Innermost of three nested shafts in a robot's forearm, it takes the tool axis's drive from a spur gear to a bevel gear's stem. Datum: the gear's rear face, z toward the wrist.

- Spur gear: 12 mm bore, z 0 to 16, with a 4 × 4 × 12 key; held at z = 0 by a 12 mm circlip.
- Bearing 12 × 24 × 6 at z 16 to 22, clamped by the gear's hub.
- Bevel stem: 12 mm, its end at z = 555, free for a hub up to z = 573. Its 4 mm key lies between z 561 and 573. The stem is pushed in along the axis and supports this end.
- Surrounding tube: begins at z = 13, with the bearing in its end; 22 mm bore, 21.5 mm near the stem.
- Behind z = 0, 7 mm of room.
- 4.9 N m at peak, 4,800 rpm; 1,000 a year.

Torque hardly matters here: 4.9 N m in a 12 mm shaft is 14 MPa. Whirling does. Over the 560 mm between supports, a plain 12 mm steel shaft would have its critical speed near 4,700 rpm, right at running speed. At 19.05 mm it rises to about 7,400 rpm, and the shaft still clears the 21.5 mm bore by 1.2 mm.

Bright 42CrMo4 bar has that diameter already, so only the ends are turned. The rear end steps down to 12 mm for gear and bearing, with a 15.5 mm shoulder for the inner ring and a circlip groove behind the gear. The bearing seat is ground.

The front end is a socket, 12 mm in bore and 24 mm deep. The stem fills 18 mm; the other 6 mm is room for chips. Its broached keyway runs out into a 5 mm cross hole, as a blind keyway has nowhere else to drop its chip. The wall over the keyway is 1.7 mm.

The model, in build123d:

```python
"""Inner shaft. z runs toward the wrist from the elbow's axis; the datum, the gear's rear face, lies at z = 228."""

import math
from typing import NamedTuple
from build123d import *

X, Y, Z = Vector(1, 0, 0), Vector(0, 1, 0), Vector(0, 0, 1)
STANDING = (Align.CENTER, Align.CENTER, Align.MIN)


class Holes(NamedTuple):
    """Holes that go in from a plane. kind: clear, tap or ream. A spot face or counterbore rises from the plane by above.
    fine: a thread's pitch, if it isn't the coarse one; duct: how far the tap drill goes on; point: the angle of the drill's point, where it is drawn."""
    name: str
    plane: Plane
    points: list
    d: float
    depth: float
    kind: str = "clear"
    spot: float = 0
    above: float = 0
    fine: float = 0
    duct: float = 0
    point: float = 180


class Seat(NamedTuple):
    """A round machined seat: its floor is the plane, and it is cut from so far above. cored: the diameter that is open before;
    fit: the depth over which it locates another part, behind a lead-in; ramp: the width of a 30 degree lead-in, where an O-ring enters."""
    name: str
    plane: Plane
    d: float
    above: float
    cored: float = 0
    fit: float = 0
    ramp: float = 0


class Pad(NamedTuple):
    """A flat machined face; with a corner radius it is a pocket."""
    name: str
    plane: Plane
    length: float
    width: float
    above: float
    corner: float = 0


class Gland(NamedTuple):
    """The groove of an O-ring of this bore, in a machined face."""
    name: str
    plane: Plane
    bore: float


class Turned(NamedTuple):
    """Steps (diameter, up to z) outside and inside, from z = start. Grooves are (diameter, from z, width).
    ramps: for the z of an outer edge that a lip seal passes, the height of its 20 degree cone."""
    start: float
    outside: list
    inside: list = []
    grooves: list = []
    bore_grooves: list = []
    ramps: dict = {}


class Keyway(NamedTuple):
    """A keyway to DIN 6885 on the +x side of a shaft or bore."""
    d: float
    width: float
    start: float
    end: float


class Mitre(NamedTuple):
    """A straight mitre gear on its stem. z runs from the apex of its cones."""
    module: float
    count: int
    face: float
    back: float
    stem: Turned
    keyway: Keyway


class StrainWave(NamedTuple):
    """A strain wave reducer. The flange's rear face is z = 0 and the output looks along +z."""
    od: float
    body: float
    depth: float
    out_z: float
    out_d: float
    bore: float
    flange_points: list
    out_points: list


def plane(origin, normal, x_dir=None):
    return Plane(origin, x_dir=x_dir or (Y if abs(normal.X) > 0.9 else X), z_dir=normal)


def polar(radius, angle, centre=(0, 0)):
    return (centre[0] + radius * math.cos(math.radians(angle)), centre[1] + radius * math.sin(math.radians(angle)))


def ring(pcd, count, start=0, centre=(0, 0)):
    return [polar(pcd / 2, start + 360 * k / count, centre) for k in range(count)]


FOREARM = 1025
PITCH = {3: 0.5, 4: 0.7, 5: 0.8, 6: 1, 8: 1.25, 10: 1.5, 12: 1.75, 16: 2, 20: 2.5}
KEY_DEPTH = {4: (2.5, 1.8), 5: (3, 2.3), 6: (3.5, 2.8), 8: (4, 3.3), 10: (5, 3.3)}  # DIN 6885: in the shaft, in the hub
CIRCLIP = {12: (11.5, 1, 1.1, 1.8), 30: (28.6, 1.5, 1.6, 3.5), 55: (52, 2, 2.15, 5.4), 60: (57, 2, 2.15, 5.8)}  # DIN 471: groove, thickness, groove width, ring width
SNAP_RING = {24: (24.8, 1, 1.1, 1.75), 42: (43.2, 1.5, 1.6, 2.3), 78: (79.2, 1.5, 1.6, 2.3)}  # type SB, for bores: the same sizes
BEARINGS = {"6801": (12, 21, 5), "6901": (12, 24, 6), "6201": (12, 32, 10), "6806": (30, 42, 7), "6812": (60, 78, 10), "pivot": (100, 116, 8)}
SLIP = 0.03
LEAD_IN = 0.5
RAMP_RUN = 2.75  # of a 20 degree cone, for each mm of its height
JOURNAL = 0.01  # over a bearing's bore, ground to m5
HOUSED = {name: outside + 0.005 for name, (_, outside, _) in BEARINGS.items()}  # bearing seats in steel, ground to H6
KEY_L = 12
HUB_L = 16
CORD, CORD_GROOVE = 2.5, (3.3, 1.95)  # O-rings, and their grooves' width and depth
WAVE_40 = StrainWave(160, 127, 30, 30, 100, 56, ring(144, 12, 15), ring(84, 8))
SLEEVE_D = 55
SLEEVE_OUT = 22
CROSS_X = 144  # the wrist's cross shafts lie so far behind its centre
FORK_Y = 68  # half the fork's width
APEX_Z = FOREARM - CROSS_X
HUB_BACK = 78  # from the apex to the output of reducer 4
FOREARM_END = APEX_Z - HUB_BACK - WAVE_40.out_z
SLEEVE_END = FOREARM_END - WAVE_40.depth - SLEEVE_OUT
REAR_BEARING_Z = 305
WHEEL_Z = {"T": 228, "B": 250, "R": 272}  # the three spur stages


def groove(d, z, way=1):
    """The groove of a circlip that bears on the plane z, and lies on that side of it."""
    return (CIRCLIP[d][0], z if way > 0 else z - CIRCLIP[d][2], CIRCLIP[d][2])


def bore_groove(d, z):
    """The groove of a snap ring behind a bearing that begins at z."""
    return (SNAP_RING[d][0], z - SNAP_RING[d][2], SNAP_RING[d][2])


def under_hub(d, width, z):
    return Keyway(d, width, z + (HUB_L - KEY_L) / 2, z + (HUB_L + KEY_L) / 2)


B_SEATS, T_SEATS = (44, FORK_Y + WAVE_40.depth + 1), (36, 78)  # span of the bearings on each stem
NECK_BEARING_Z = HUB_BACK - 9
B_MITRE = Mitre(2.5, 26, 10, 41, Turned(41, [(34, B_SEATS[0]), (30 + JOURNAL, B_SEATS[1]), (30 - SLIP, 120)],
                                        [(HOUSED["6901"], T_SEATS[0] + 6), (19, T_SEATS[1] - 5), (HOUSED["6801"], T_SEATS[1]), (21.5, 120)],
                                        [groove(30, NECK_BEARING_Z + 7), groove(30, B_SEATS[1] + HUB_L)]), under_hub(30, 5, B_SEATS[1]))
T_MITRE = Mitre(2.5, 16, 8, 23.5, Turned(23.5, [(15.5, T_SEATS[0]), (12 + JOURNAL, T_SEATS[1]), (12 - SLIP, 98)], [],
                                         [groove(12, T_SEATS[1]), groove(12, T_SEATS[1] + HUB_L)]), under_hub(12, 4, T_SEATS[1]))
B_STEM_END, T_STEM_END, SOCKET_L = APEX_Z - B_MITRE.stem.outside[-1][1], APEX_Z - T_MITRE.stem.outside[-1][1], 20
CHIP_ROOM = 6  # a socket goes on so far behind the end of the stem in it
KEY_SHIFT = 1.5  # an inner shaft's key drops in clear of the shaft round it
OUTER_SHAFT = Turned(WHEEL_Z["R"] - 9, [(55 - SLIP, WHEEL_Z["R"] + HUB_L), (60 + JOURNAL, REAR_BEARING_Z + 10), (63.5, SLEEVE_END + SOCKET_L)],
                     [(HOUSED["6806"], WHEEL_Z["R"] + 1), (39, SLEEVE_END - CHIP_ROOM), (SLEEVE_D, SLEEVE_END + SOCKET_L)],
                     [groove(55, WHEEL_Z["R"], -1), groove(60, REAR_BEARING_Z, -1)], [bore_groove(42, WHEEL_Z["B"] + HUB_L)], {WHEEL_Z["R"] + HUB_L: 1.4})
MIDDLE_SHAFT = Turned(WHEEL_Z["B"] - 9, [(30 - SLIP, WHEEL_Z["B"] + HUB_L), (30 + JOURNAL, WHEEL_Z["R"] + 1), (33.5, WHEEL_Z["R"] + 6), (38.1, B_STEM_END + SOCKET_L)],
                      [(HOUSED["6901"], WHEEL_Z["B"]), (22, B_STEM_END - CHIP_ROOM), (30, B_STEM_END + SOCKET_L)],
                      [groove(30, WHEEL_Z["B"], -1)], [bore_groove(24, WHEEL_Z["T"] + HUB_L)])
INNER_SHAFT = Turned(WHEEL_Z["T"] - 4, [(12 - SLIP, WHEEL_Z["T"] + HUB_L), (12 + JOURNAL, WHEEL_Z["B"]), (15.5, WHEEL_Z["B"] + 3), (19.05, T_STEM_END + SOCKET_L - 2)],
                     [(0, T_STEM_END - CHIP_ROOM), (12, T_STEM_END + SOCKET_L - 2)], [groove(12, WHEEL_Z["T"], -1)])
WAISTS = {"R": (46, REAR_BEARING_Z + 14, SLEEVE_END - CHIP_ROOM), "B": (30, WHEEL_Z["R"] - 1, B_STEM_END - CHIP_ROOM)}
SHAFTS = {"R": (OUTER_SHAFT, under_hub(55, 5, WHEEL_Z["R"]), Keyway(SLEEVE_D, 5, SLEEVE_END + 3, SLEEVE_END + SOCKET_L)),
          "B": (MIDDLE_SHAFT, under_hub(30, 5, WHEEL_Z["B"] - KEY_SHIFT), Keyway(30, 5, B_STEM_END + 3, B_STEM_END + SOCKET_L)),
          "T": (INNER_SHAFT, under_hub(12, 4, WHEEL_Z["T"] - KEY_SHIFT), Keyway(12, 4, T_STEM_END + 3, T_STEM_END + SOCKET_L))}


def revolved(points, at=Plane.XY, radius=0, mode=Mode.ADD):
    """Revolves an outline of (radius, z) about the plane's normal; radius rounds its corners off the axis."""
    with BuildSketch(Plane(at.origin, x_dir=at.x_dir, z_dir=-at.y_dir)) as outline:
        Polygon(*points, align=None)
        if radius:
            fillet(outline.vertices().filter_by(lambda v: v.X > 0), radius)
    return revolve(outline.sketch, Axis(at.origin, at.z_dir), mode=mode)


def filled(points):
    """Closes an outline of (radius, z) along the axis."""
    return [(0, points[0][1]), *points] + [(0, points[-1][1])] * (points[-1][0] > 0)


def rod(d, start, end, at=Plane.XY, mode=Mode.ADD):
    with Locations(at.offset(min(start, end))):
        Cylinder(d / 2, abs(end - start), align=STANDING, mode=mode)


def machine(*cuts):
    """Takes seats, pads, glands and holes out of the piece that is being built."""
    for cut in cuts:
        if isinstance(cut, Seat) and cut.fit:
            r, mouth = cut.d / 2, cut.d / 2 + (cut.ramp or LEAD_IN)
            revolved(filled([(r, 0), (r, cut.fit - (cut.ramp * math.sqrt(3) or LEAD_IN)), (mouth, cut.fit), (mouth, cut.above + LEAD_IN)]), cut.plane, mode=Mode.SUBTRACT)
        elif isinstance(cut, Seat):
            rod(cut.d, 0, cut.above, cut.plane, Mode.SUBTRACT)
        elif isinstance(cut, Gland):
            cord_groove(cut.bore, 0, -1, cut.plane)
        elif isinstance(cut, Pad):
            with BuildSketch(cut.plane) as face:
                RectangleRounded(cut.length, cut.width, cut.corner) if cut.corner else Rectangle(cut.length, cut.width)
            extrude(face.sketch, cut.above, mode=Mode.SUBTRACT)
        else:
            steps = [(cut.spot / 2, cut.above), (cut.spot / 2, 0)] * bool(cut.spot) + [(cut.d / 2, 0), (cut.d / 2, -cut.depth)]
            if cut.kind != "clear":
                core, beyond = drilled(cut)
                steps += [(core / 2, -cut.depth)] * (beyond > cut.depth) + [(core / 2, -beyond), (0, -beyond - point_length(core, cut.point))]
            with BuildPart(mode=Mode.PRIVATE) as hole:
                revolved(filled(steps))
            with Locations(*[cut.plane.location * Pos(*p) for p in cut.points]):
                add(hole.part, mode=Mode.SUBTRACT)


def point_length(d, angle=140):
    return d / 2 * math.tan(math.radians(90 - angle / 2))


def drilled(holes):
    """Diameter and depth of the drill that goes ahead of a tap or reamer."""
    if holes.kind == "tap":
        pitch = holes.fine or PITCH[holes.d]
        return round(holes.d - pitch + 0.01, 1), max(holes.depth + 2 * pitch, holes.duct)
    if holes.kind == "ream":
        return round(holes.d - (0.2 if holes.d < 13 else 0.5), 1), holes.depth + 2 * (holes.point == 180)
    return holes.d, holes.depth


def contour(start, steps, side=1, ramps={}):
    """(radius, z) along turned steps, outside (1) or inside (-1), with a lead-in on every edge that stands out."""
    points = []
    for k, (d, end) in enumerate(steps):
        r, begin = d / 2, steps[k - 1][1] if k else start
        first, last = (d > 0 and (not 0 <= n < len(steps) or side * (d - steps[n][0]) > 4 * LEAD_IN) for n in (k - 1, k + 1))
        (rise, run), (fall, run_out) = ((ramps[z], RAMP_RUN * ramps[z]) if z in ramps else (LEAD_IN, LEAD_IN) for z in (begin, end))
        points += [(r - side * rise, begin), (r, begin + run)] if first else [(r, begin)]
        points += [(r, end - run_out), (r - side * fall, end)] if last else [(r, end)]
    return points


def turn(sizes):
    inside = contour(sizes.start, sizes.inside or [(0, sizes.outside[-1][1])], -1)
    revolved(contour(sizes.start, sizes.outside, 1, sizes.ramps) + inside[::-1])
    cut_grooves(sizes.grooves)
    cut_grooves(sizes.bore_grooves, -1)


def cut_grooves(grooves, side=1):
    for d, z, width in grooves:
        revolved([(d / 2, z), (d / 2 + 3 * side, z), (d / 2 + 3 * side, z + width), (d / 2, z + width)], mode=Mode.SUBTRACT)


def cord_groove(bore, z, way, at=Plane.XY):
    """The groove of an O-ring in a face at z, sunk that way."""
    r, (width, depth) = (bore + CORD) / 2, CORD_GROOVE
    revolved([(r - width / 2, z), (r + width / 2, z), (r + width / 2, z + way * depth), (r - width / 2, z + way * depth)], at, mode=Mode.SUBTRACT)


def hub_keyway(key):
    with Locations((0, 0, key.start)):
        Box(key.d / 2 + KEY_DEPTH[key.width][1], key.width, key.end - key.start, align=(Align.MIN, Align.CENTER, Align.MIN), mode=Mode.SUBTRACT)


def keyway_relief(key, z):
    """The cross hole that a blind keyway runs out into."""
    return Holes("keyway relief", plane((key.d / 2 + 8, 0, z), X), [(0, 0)], key.width + 1, 10.5)


def key_floor(key):
    return Plane((key.d / 2 - KEY_DEPTH[key.width][0], 0, (key.start + key.end) / 2), x_dir=Z, z_dir=X)


def shaft_key(key, mode):
    """A round-ended keyway in a shaft, or the key that stands in it."""
    with BuildSketch(key_floor(key)) as slot:
        SlotOverall(key.end - key.start, key.width)
    extrude(slot.sketch, sum(KEY_DEPTH[key.width]) - 0.3, mode=mode)


def waist_contour(blank, d, start, end):
    stock, r = blank.outside[-1][0] / 2, d / 2
    return [(stock, start), (r, start + RAMP_RUN * (stock - r)), (r, end - RAMP_RUN * (stock - r)), (stock, end)]


axis = "T"

blank, wheel_key, socket_key = SHAFTS[axis]
with BuildPart() as shaft:
    turn(blank)
    if axis in WAISTS:
        revolved(waist_contour(blank, *WAISTS[axis]), mode=Mode.SUBTRACT)
    shaft_key(wheel_key, Mode.SUBTRACT)
    hub_keyway(socket_key)
    machine(keyway_relief(socket_key, socket_key.start))

result = shaft.part
```
